- Closes the lower outside of a pallet AGV's rising battery box, and keeps the heel pin in place endwise. One on each side, so 400 a year.
- Datum: the heel pin's axis; x toward the fork tips, z up.
- The pin is 25 mm thick and ends flush with the plate's outer face. Its 32 kN is carried by two ribs further in, and must not reach this plate.
- A retaining plate of 15 mm radius covers the pin's end. Its second screw is M5, 21 mm behind the pin.
- Above, the box's side ends along (82, 24), (16, 24), (8, 36), (−62, 36).
- In front, the load face's back is at x 82.
- Behind, the fixed chassis comes as near as x −72 at full lift.
- The floor is at z −52 when lowered; keep 25 mm off it.

The plate closes a gap and holds one screw, so it is flat 6 mm S235, laser cut and welded to the box's side and load face. The upper edge repeats the stepped seam of the side above it.

The pin's hole is 26 mm, half a millimetre clear all round. A close hole here would be a third support, out of line after welding, and would take load from the ribs.

The lower edge runs at z −20. It leaves 7 mm of metal under the hole, backs the retaining plate fully, and clears the floor by 32 mm. The rear edge at x −62 stays 10 mm from the chassis at full lift, and its lower corner is rounded to 14 mm. The M5 hole is tapped after welding, which keeps spatter out of the thread.

CAD program (build123d, mm):

```python
"""Heel plate. x = 0 is the front of the load face and z = 0 the floor, with the box lowered; the heel pin's axis is at x -88, z 52."""

from math import radians, sin, tan
from build123d import *

BOX_DEPTH = 150
BOX_T = 6
CHEEK_T = 6
SEAM = [(-BOX_T, 76), (-72, 76), (-80, 88), (-BOX_DEPTH, 88)]
HEEL_PIVOT = (-88, 52)
LEVER_PIN = 25
KEEPER_SCREW = 21


def outline(*corners):
    """A face through corners (x, y), or (x, y, radius) where they are rounded."""
    runs = []
    for k, corner in enumerate(corners):
        before, at, after = (Vector(*corners[(k + step) % len(corners)][:2]) for step in (-1, 0, 1))
        radius = corner[2] if len(corner) > 2 else 0
        a, b = (before - at).normalized(), (after - at).normalized()
        half = radians(a.get_angle(b)) / 2
        reach = radius / tan(half)
        runs.append((at + a * reach, at + (a + b).normalized() * (radius / sin(half) - radius), at + b * reach) if radius else (at,))
    return chained(runs)


def chained(runs):
    """Joins points and three-point arcs by straight lines into a face."""
    edges = []
    for run, following in zip(runs, runs[1:] + runs[:1]):
        if len(run) == 3:
            edges.append(Edge.make_three_point_arc(*run))
        if (following[0] - run[-1]).length > 1e-6:
            edges.append(Edge.make_line(run[-1], following[0]))
    face = Face(Wire(edges))
    return face if face.normal_at().Z > 0 else -face


CUT = Mode.SUBTRACT

with BuildPart() as plate:
    with BuildSketch(Plane.XZ):
        add(outline(*SEAM, (SEAM[-1][0], 32, 14), (-60, 32, 200), (SEAM[0][0], 37)))
        with Locations(HEEL_PIVOT):
            Circle(LEVER_PIN / 2 + 0.5, mode=CUT)
            with Locations((-KEEPER_SCREW, 0)):
                Circle(2.5, mode=CUT)
    extrude(amount=CHEEK_T / 2, both=True)

result = plate.part
```
